- The main lever of a valve's toggle, working in ultra-high vacuum.
- Datum: pivot at (0, 0), x toward the elbow.
- Pivot: a bronze bush, 8 mm outside and 8.1 mm long, in a fork with an 8.3 mm gap.
- Elbow: 6 mm pin at (111, 0), in a fork 11 mm wide, 10 mm thick, with a 5 mm gap. This fork folds back to 42° from the lever.
- Drive: 6 mm pin at (24.3, 15.8), between two links 5 mm apart.
- Lubrication: a film of PFPE vacuum grease on the pins and the bush.
- Stop: an M5 screw with locknut. In the shut position the lever leans 16.7° from a wall that passes 10 mm from the pivot. The screw meets this wall squarely, 37.5 mm along it from the pivot.
- Load: 1,800 N on the drive pin with up to 29 mm of leverage. If the valve jams, the elbow resists with 470 N.
- 150 °C, 100,000 cycles, 400 a year.

The jam case decides the metal. The stop screw's 5 mm hole crosses the lever about 71 mm from the elbow and leaves 3 mm of its 8 mm thickness, over a depth of about 15 mm: 470 × 71 / (3 × 15² / 6) = 300 MPa. Annealed 304 yields near 200 MPa, so I take 17-4PH, milled from plate.

The bar is 13 mm wide. A horn carries the drive pin, and a slanted boss gives the stop's locknut a seat square to its screw.

Horn and elbow are thinned to 4.8 mm tongues for the 5 mm gaps. The elbow's tongue is 20 mm long, because the folded fork reaches 15.4 mm along the lever.

The hub is faced to 7.4 mm, so that only the bronze bush touches the pivot's fork. The pin holes are reamed in one set-up, which keeps them parallel. Horn and elbow have no bushes. The drive pin presses on its hole with 1,800 / (6 × 4.8) = 63 MPa, steel on steel, so it must never run without its grease.

CAD program (build123d, mm):

```python
"""Lever."""

from math import acos, atan2, cos, degrees, hypot, radians, sin, sqrt
from build123d import *

PAD_Y = 156.5
PIVOT = (-58, 194)
LEVER_L, LEVER_W, LEVER_T, HORN_L, HORN_ANGLE, HORN_ROOT = 111, 13, 8, 29, 33, (13, 37)
TONGUE_T, TONGUE_L, HORN_STEP, HUB_T, HUB_L = 4.8, 20, 8, 7.4, 12
PIVOT_BUSH_D = 8
LOWER_LINK_L = 68
PAST_CENTRE = 6
EYE_R = 5.5
PIN_D = 6
STOP_D = 5
STOP_FACE = 2.5
STOP_BOSS = 5.5


def toward(start, length, angle):
    return start[0] + length * cos(radians(angle)), start[1] + length * sin(radians(angle))


def bearing(a, b):
    return degrees(atan2(b[1] - a[1], b[0] - a[0]))


def triangle_angle(a, b, opposite):
    return degrees(acos((a * a + b * b - opposite * opposite) / (2 * a * b)))


REACH = hypot(*toward((LEVER_L, 0), LOWER_LINK_L, PAST_CENTRE))
EYE_Y = PIVOT[1] - sqrt(REACH**2 - PIVOT[0] ** 2)
LEVER_SHUT = bearing(PIVOT, (0, EYE_Y)) - triangle_angle(LEVER_L, REACH, LOWER_LINK_L)
STOP_SEAT = Rot(0, 0, -LEVER_SHUT) * Pos(STOP_FACE, PAD_Y - PIVOT[1])  # on the lever; x runs along the screw
UP = (Align.CENTER, Align.CENTER, Align.MIN)
CUT = Mode.SUBTRACT


def barrel(d, z0, z1, mode=Mode.ADD):
    """A cylinder along z at each current location."""
    with Locations((0, 0, min(z0, z1))):
        Cylinder(d / 2, abs(z1 - z0), align=UP, mode=mode)


def cross_hole(d, length, start, way):
    with Locations(Plane(start, z_dir=way)):
        barrel(d, 0, length, CUT)


HORN_EYE = toward((0, 0), HORN_L, HORN_ANGLE)


def lever_outline():
    """A bar with a horn for the drive pin and a slanted seat for the stop screw's nut."""
    seat = [(STOP_SEAT * Pos(x, y)).position for x, y in ((0, 2 * STOP_BOSS), (0, -STOP_BOSS), (8, -3 * STOP_BOSS))]
    with BuildSketch() as outline:
        with Locations((LEVER_L / 2, 0)):
            SlotCenterToCenter(LEVER_L, LEVER_W)
        Polygon(*[(x, LEVER_W / 4) for x in HORN_ROOT], toward(HORN_EYE, EYE_R, 35), toward(HORN_EYE, EYE_R, 155), align=None)
        Polygon(*[(p.X, p.Y) for p in seat], align=None)
        with Locations(HORN_EYE):
            Circle(EYE_R)
        fillet([v for v in outline.vertices() if abs(abs(v.Y) - LEVER_W / 2) < 0.001 and 1 < v.X < LEVER_L - 1], 6)
    return outline.sketch


with BuildPart() as lever:
    extrude(lever_outline(), amount=LEVER_T / 2, both=True)
    with Locations((0, 0, LEVER_T / 2), (0, 0, -LEVER_T / 2)):  # horn and elbow are tongues
        with Locations((0, HORN_STEP)):
            Box(LEVER_L, HORN_L, LEVER_T - TONGUE_T, align=(Align.MIN, Align.MIN, Align.CENTER), mode=CUT)
        with Locations((LEVER_L, 0)):
            Box(2 * TONGUE_L, 2 * LEVER_W, LEVER_T - TONGUE_T, mode=CUT)
        Box(2 * HUB_L, 2 * LEVER_W, LEVER_T - HUB_T, mode=CUT)  # the hub is faced, so that only its bush touches the fork
    Hole(PIVOT_BUSH_D / 2)
    with Locations(HORN_EYE, (LEVER_L, 0)):
        Hole(PIN_D / 2)
    cross_hole(STOP_D, 2 * LEVER_W, STOP_SEAT.position, STOP_SEAT.x_axis.direction)

result = lever.part
```
